- Carries 600 A for six minutes, uncooled, through the lid of a sealed lithium-ion cell, from the positive connector to a busbar.
- Heights in mm, from the floor of the lid's seat:
  - Lid: 13.7 hole, down to −1.2.
  - Plastic insulator: 12.5 bore, −1.3 to −2.
  - Rubber seal: bore 12, outside 16, squeezed against the lid to 1.2 high.
  - Aluminium connector: 12.1 hole, −3 to −5, laser-welded from below through its full thickness.
  - Retaining ring: bore 21.2 up to 3.6, then a lip with a 17.6 hole up to 4.4.
  - PPS collar, moulded round post and ring: keeps them 0.8 apart, stands on the lid outside 17.6 diameter, ends at 5.2.
  - Aluminium busbar: at 6.2, laser-welded in a 12 ring; its camera needs a centre mark.
- Loads: 300 N down, 1.2 MPa gas from below, 6 N m twist.
- Electrolyte wets the lower end.
- One million a year.

Busbar and connector are both aluminium, so an aluminium post gives two sound welds, and at the positive potential the electrolyte does not attack it. Soft 1050 conducts well and can be cold-headed from wire, which suits a million a year. The post steps down both ways from its flange, so it has no undercut.

The 12 mm stem fills the seal's bore. Its 113 mm² carries 600 A at 5.3 A/mm². The end chamfer lies below the connector, which leaves the full 2 mm for the weld.

The 19.6 mm flange presses the seal and is trapped under the ring's lip. Gas lifts it with 1.2 × π/4 × 16² = 241 N. Six flats, 17.8 mm across, key it in the collar against twist and still cover the whole seal. About 29 mm² of flange rests on the collar, so 300 N gives about 10 MPa.

The 16 mm head leaves 0.8 mm of plastic inside the lip. Its face is flat over 15.4 mm, enough for the weld ring, and stands 1 mm above the collar so the busbar seats on metal. A 2 mm conical pit marks the centre.

CAD program (CadQuery, mm):

```python
"""Positive post. The flat face takes a laser-welded busbar, which the pit centres."""

import math

import cadquery as cq

LID_T = 2.5
SEAT = 0.5
FACE_D, FACE_Z, EDGE, PIT_D, PIT_DEPTH = 16, 6.2, 0.3, 2, 0.6
STEM_D = 12
FLANGE_D = 19.6
FLANGE_Z = 2.8
GLAND = 1.2
FLANGE_FLATS = 17.8
PLATE_T = 1
LINK_T = 2
LINK_Z = SEAT - LID_T - PLATE_T - LINK_T
POST_FOOT = [(0, LINK_Z - EDGE), (STEM_D / 2 - EDGE, LINK_Z - EDGE), (STEM_D / 2, LINK_Z), (STEM_D / 2, GLAND), (FLANGE_D / 2, GLAND)]
POST_HEAD = [(FLANGE_D / 2, FLANGE_Z), (FACE_D / 2, FLANGE_Z), (FACE_D / 2, FACE_Z - EDGE), (FACE_D / 2 - EDGE, FACE_Z),
             (PIT_D / 2, FACE_Z), (0, FACE_Z - PIT_DEPTH)]

hexagon = cq.Workplane("XY").polygon(6, FLANGE_FLATS / math.cos(math.pi / 6)).extrude(FACE_Z, both=True)

post = (
    cq.Workplane("XZ")
    .polyline(POST_FOOT + POST_HEAD)
    .close()
    .revolve(360, (0, 0, 0), (0, 1, 0))
    .intersect(hexagon)
)

result = post
```
